On a cargo drone's rotor, two folding blades are gripped between a lower and an upper member. This is the upper one.

- Datum: the rotor's axis. Each blade turns on a 10 mm shoulder screw, 55 mm either side of it.
- The blade roots are 22 mm thick, with friction washers of 36 mm diameter that must be fully covered.
- The lower member is 10 mm thick. The screws' shoulders are 40 mm long, and their nuts must squeeze the stack.
- A post on the axis, as high as the blade roots, has an M6 thread in its top.
- At 2,330 rpm each 310 g blade, its centre of mass 0.30 m out, pulls outward with 5.5 kN, shared by both members. Each blade also lifts 400 N.
- Outdoor use; 360 a year.

The part is a flat link between two blade screws, so I mill it from 7075 plate, with outline and holes in one set-up, and anodise it.

The thickness follows from the screws. Blade and lower member take 32 mm of the 40 mm shoulder. At 9 mm the stack is 41 mm, 1 mm more than the shoulder, so the nut squeezes the blades before it can seat on the shoulder.

The bar is 38 mm wide with full round ends, which covers the 36 mm washers. Its holes are 10.1 mm for the shoulders and 6.6 mm for the centre screw.

Half the blade's pull is 2.75 kN. Beside a blade hole (38 - 10.1) x 9 = 251 mm² is left, so the pull makes only 11 MPa. Bending from the blades' lift comes on top and is to be tested on a thrust stand. The sides run straight, as nothing in the middle needs more width.

CAD program (CadQuery, mm):

```python
"""Upper yoke."""

import cadquery as cq

CLEAR = {3: 3.4, 4: 4.5, 5: 5.5, 6: 6.6, 8: 9}
BLADE_BOLT = 55
BLADE_HOLE = 10.1
YOKE_END = 19
UPPER_YOKE_T = 9


def make_upper_yoke():
    return (
        cq.Workplane("XY")
        .slot2D(2 * BLADE_BOLT + 2 * YOKE_END, 2 * YOKE_END)
        .extrude(UPPER_YOKE_T)
        .faces(">Z")
        .workplane(origin=(0, 0, UPPER_YOKE_T))
        .hole(CLEAR[6])
        .pushPoints([(x, 0) for x in (BLADE_BOLT, -BLADE_BOLT)])
        .hole(BLADE_HOLE)
    )


result = make_upper_yoke()
```
